This cap closes the front of a model submarine's dry PVC tube for good; the bow ahead of it floods. Datum: hull axis at the bow seam, y aft, z up, x to port.
- Tube: 100 outside, bored 94.6 for 18 mm, front end at y 2. A lead-in widens the bore's mouth by 1 mm all round and is 3.5 mm long.
- Bow shell: inside radius 48, ends at y 0. Its upper half has deck flanks, inside at x ±36.0 (z 32) and ±34.9 (z 38), and must be set upright by them.
- Guide tube, 7 mm, sealed in on the axis. Its 10 mm collar presses aft at y -47 with 200 N in closing; at depth the tube pushes forward with 210 N.
- Pushrod gland, 14 mm shank, at x 26, z -1.
- Servo plate, 3 mm thick, x 8 to 11, z ±39.6, front edge at y -29. One 3.5 mm tapping screw with washer holds it at x 14.8, z -10, y -9.
- A foam block sits in front, at y -47, above z 10.
- Water at 0.03 MPa, fresh or chlorinated.
- 1,000 a year.

The cap is glued to PVC pipe, so it is PVC too, injection-moulded and parted at its flange. A spigot of 94.5 mm at its root reaches 12 mm into the bore. Between the tube's lead-in and the spigot's own chamfer the two overlap for 7.5 mm, where draft widens the bond line from 0.09 to 0.18 mm, so the PVC cement must be a gap-filling one. Closing pushes the 2 mm flange onto the pipe's end, and at depth water and tube nearly cancel, so the glue mainly seals.

The floor is 4 mm thick. As a plain disc it would see about 1.24 x 0.03 x (41.7/4)² = 4 MPa from the water. The collar's 200 N land in its middle, so a 16 mm boss takes them, and six ribs, 3 mm thick and 14 mm deep, lead them to the wall. Boss and ribs end at y -47, where the upper ribs also carry the foam.

Pairs of ribs inside form grooves for the servo plate. They are 3.1 mm wide at the floor and 4 mm near the mouth, so the plate finds its way in and ends up snug. A post takes its screw. Two lugs between the deck flanks set the shell upright.

The part in build123d (millimetres):

```python
"""Bow cap. Axis along y, origin at the bow seam."""

import math
from build123d import *

HULL_R = 50
SHELL = 2
BOW_SEAM = 235
GLUE = 0.05  # bond line, before draft
DRAFT = math.tan(math.radians(0.6))
BOSS_D = 7
BOSS_PILOT_D = 2.8
TUBE_SEAT_D = 94.6
DECK_Z = 53
DECK_HALF = 34
DECK_LEAN = 11
PLANE_Z = 12
LEVER_ARM = 13
FLANGE, CAP_FLOOR = 2, 4
BOW_FACE = 202
BOW_SPIGOT = 12
BOW_SEAT = 8
SEAT_R = HULL_R - SHELL - GLUE
CAP_MOUTH_R = 42.4
BOW_CUP_R = 46
GLAND_SHANK_D = 14
GUIDE_D = 7
SERVO_PLATE_HALF = 39.6
GUIDE_BOSS_D, GUIDE_BOSS = 16, 14
FLOOR_RIBS, FLOOR_RIB_T = 6, 3  # they lead the guide tube's load from the boss to the cap's wall
LUG_Z, LUG_T = (32, 38), 2  # two lugs of the bow cap set the upper shell upright
PLATE_POST = (14.8, -10)
PLATE_POST_Y = 226
ARM = 15
SERVO_SEAT = 15
BOW_SERVO = (26, 245, PLANE_Z - LEVER_ARM + ARM)
PLATE = 3
SERVO_PLATE_X = BOW_SERVO[0] - SERVO_SEAT - PLATE  # inner face of the bow servo's plate
BOW_GLAND = (BOW_SERVO[0], BOW_SERVO[2] - ARM)
UP = (Align.CENTER, Align.CENTER, Align.MIN)
DOWN = (Align.CENTER, Align.CENTER, Align.MAX)


def tan(degrees):
    return math.tan(math.radians(degrees))


def across(y):
    """A sketch plane square to the hull's axis: its x is x, its y is z, and it faces forward."""
    return Plane(origin=(0, y, 0), x_dir=(1, 0, 0), z_dir=(0, -1, 0))


def flank_x(z, inset):
    """Half the width of the room that lies inset under the deck's skin."""
    return DECK_HALF + (DECK_Z - z) * tan(DECK_LEAN) - inset / math.cos(math.radians(DECK_LEAN))


face, mouth = BOW_FACE - BOW_SEAM, FLANGE + BOW_SPIGOT
floor = face + CAP_FLOOR
spigot, floor_r = TUBE_SEAT_D / 2 - GLUE, CAP_MOUTH_R - (mouth - floor) * tan(1)
with BuildPart() as cap:
    with BuildSketch():
        with BuildLine() as wall:
            Polyline((0, face), (BOW_CUP_R - 0.4, face), (BOW_CUP_R, -BOW_SEAT), (SEAT_R - BOW_SEAT * tan(1), -BOW_SEAT), (SEAT_R, 0),
                     (HULL_R, 0), (HULL_R, FLANGE), (spigot, FLANGE), (spigot - BOW_SPIGOT * DRAFT, mouth - 1), (spigot - 0.7, mouth),
                     (CAP_MOUTH_R, mouth), (floor_r, floor), (0, floor), close=True)
            fillet([v for v in wall.vertices() if v.X > 1 and v.Y < floor + 0.1], 2)
        make_face()
    revolve(axis=Axis.Y)
    for x in (SERVO_PLATE_X - 1.3, SERVO_PLATE_X + PLATE + 1.3):  # grooves for the servo plate
        for side in (1, -1):
            for y, thick, reach in ((floor - 1, 2.5, SERVO_PLATE_HALF - 4), (mouth - 3, 1.6, SERVO_PLATE_HALF - 3)):
                with BuildSketch(across(y)):
                    with Locations((x, side * (reach + 42.5) / 2)):
                        Rectangle(thick, 42.5 - reach)
            loft()
    with Locations(across(floor)):
        with Locations(PLATE_POST):
            post = PLATE_POST_Y - BOW_SEAM - floor
            Cone(BOSS_D / 2, BOSS_D / 2 + post * DRAFT, post, align=DOWN)
            Cone(BOSS_PILOT_D / 2 + 0.05, BOSS_PILOT_D / 2 + 0.05 - post * DRAFT, post, align=DOWN, mode=Mode.SUBTRACT)
    for side in (1, -1):  # lugs between the upper shell's flanks
        for y, less in ((0, 0), (-BOW_SEAT, BOW_SEAT * DRAFT)):
            outer = [(flank_x(z, SHELL + GLUE) - less, z) for z in (LUG_Z[0] - 1, LUG_Z[1] - less)]
            with BuildSketch(across(y)):
                Polygon(*[(side * x, z) for x, z in outer + [(x - LUG_T + 2 * less, z) for x, z in outer[::-1]]][::side], align=None)
        loft()
    with BuildSketch(across(face)):
        with PolarLocations(0, FLOOR_RIBS, 90):
            Rectangle(BOW_CUP_R - 2.5, FLOOR_RIB_T, align=(Align.MIN, Align.CENTER))
    extrude(amount=GUIDE_BOSS, taper=0.6)
    with Locations(across(face)):
        Cone(GUIDE_BOSS_D / 2, GUIDE_BOSS_D / 2 - 0.2, GUIDE_BOSS, align=UP)
    with Locations(across(floor)):
        with Locations(BOW_GLAND):
            Cylinder(GLAND_SHANK_D / 2 + GLUE, CAP_FLOOR, align=UP, mode=Mode.SUBTRACT)
        glued = CAP_FLOOR + GUIDE_BOSS
        Cone(GUIDE_D / 2 + 0.02, GUIDE_D / 2 + 0.02 + glued * DRAFT, glued, align=UP, mode=Mode.SUBTRACT)

result = cap.part
```
